This part surrounds a boat thruster's propeller and carries the whole thruster. It works in sea water with drifting ice.

Datum: the propeller's axis, z forward from the motor base's front face, y up.
- Propeller: 113 mm across, its blades between z = -38 and -58. It must come off aft with the motor in place.
- Motor base: comes in from ahead on four feet at 45 degrees to the vertical. Each is 12 mm wide, reaches radius 64 and runs from z = -18 to -32. A 3.5 mm tapping screw enters each from outside at z = -25.
- Bracket above: a flat face at y = 74, with four M6 screws at x = ±17, z = -42 and -76, reaching 12 mm below it.
- A guard bar runs below, its top at y = -74.5.

Thrust is 110 N, ahead or astern. Eight a year.

Eight a year don't pay for a mould, so the duct is printed solid in PETG, standing on its front lip, and sealed with epoxy paint.

The bore is 116 mm, which leaves 1.5 mm round the blade tips. It runs straight to the tail, so the propeller slides out aft. At the front it flares to 128 mm over 16 mm to lead the water in. Outside, the ring is 140 mm across and tapers to a 4 mm wall at the tail.

Four pockets, 12.4 mm wide and open forward, receive the motor base's feet. Their shoulders at z = -32 take astern thrust; ahead, the four screws hold 27.5 N each.

The pad on top is 54 x 53 mm. Thrust acts 74 mm below it, so with screw rows 34 mm apart each screw sees 110 x 74 / 34 / 2 = 120 N. Threads in plastic would wear, so the pad has 8 mm holes for heat-set inserts, 13.5 mm deep, with 4 mm left to the bore.

CAD program (CadQuery, mm):

```python
"""Duct. Nozzle and mounting pad. It is open aft, so that the propeller comes off with the motor in place."""

import math
import cadquery as cq


def cos(angle):
    return math.cos(math.radians(angle))


def sin(angle):
    return math.sin(math.radians(angle))


INSERT_D = 8
INSERT_L = 12
DUCT_R, DUCT_BORE_R, DUCT_FRONT, DUCT_REAR, DUCT_PAD, DUCT_PAD_W = 70, 58, -16, -88, 74, 54
DUCT_SCREWS = [(x, z) for x in (-17, 17) for z in (-42, -76)]
ARM_ANGLES, FOOT_Z, FOOT_L, FOOT_W, FOOT_R, PRINT_PLAY = (45, 135, 225, 315), -25, 14, 12, (52, 64), 0.2

# Nozzle
lip_in, lip_out, throat = (DUCT_R - 6, DUCT_FRONT), (DUCT_R - 3, DUCT_FRONT), (DUCT_BORE_R, DUCT_FRONT - 16)
shoulder, waist, tail = (DUCT_R, DUCT_FRONT - 5), (DUCT_R, DUCT_FRONT - 24), (DUCT_BORE_R + 4, DUCT_REAR)
lip_r = (3**2 + 5**2) / (2 * 3)  # the lip's arc is upright at the shoulder
lip_angle = math.degrees(math.asin(5 / lip_r))
lip_mid = (
    shoulder[0] - lip_r + lip_r * cos(lip_angle / 2),
    shoulder[1] + lip_r * sin(lip_angle / 2),
)
part = (
    cq.Workplane("XZ")
    .moveTo(*shoulder)
    .lineTo(*waist)
    .tangentArcPoint(tail, relative=False)
    .lineTo(DUCT_BORE_R, DUCT_REAR)
    .lineTo(*throat)
    .tangentArcPoint(lip_in, relative=False)
    .lineTo(*lip_out)
    .threePointArc(lip_mid, shoulder)
    .close()
    .revolve(360, (0, 0, 0), (0, 1, 0))
)

# Mounting pad
pad = (
    cq.Workplane("XZ", origin=(0, DUCT_PAD, (DUCT_SCREWS[0][1] + DUCT_SCREWS[1][1]) / 2))
    .rect(DUCT_PAD_W, DUCT_PAD_W - 1)
    .extrude(DUCT_PAD - DUCT_BORE_R + 6)
    .edges("|Y")
    .fillet(8)
)
part = part.union(pad).cut(cq.Workplane("XY").circle(DUCT_BORE_R).extrude(DUCT_REAR))
part = part.cut(
    cq.Workplane("XZ", origin=(0, DUCT_PAD, 0))
    .pushPoints(DUCT_SCREWS)
    .circle(INSERT_D / 2)
    .extrude(INSERT_L + 1.5)
)

# Pockets for the arms' feet, each with its screw hole
foot = cq.Workplane("XY", origin=(FOOT_R[1] + PRINT_PLAY - FOOT_W, 0, FOOT_Z - FOOT_L / 2)).box(
    FOOT_W, FOOT_W + 2 * PRINT_PLAY, 2 * FOOT_L, centered=(False, True, False)
)
screw_plane = cq.Workplane("YZ", origin=(DUCT_R + 1, 0, FOOT_Z))
head = screw_plane.circle(7.5 / 2).extrude(-4)
shank = screw_plane.circle(4 / 2).extrude(-10)
for angle in ARM_ANGLES:
    for tool in (foot, head, shank):
        part = part.cut(tool.rotate((0, 0, 0), (0, 0, 1), angle))

result = part
```
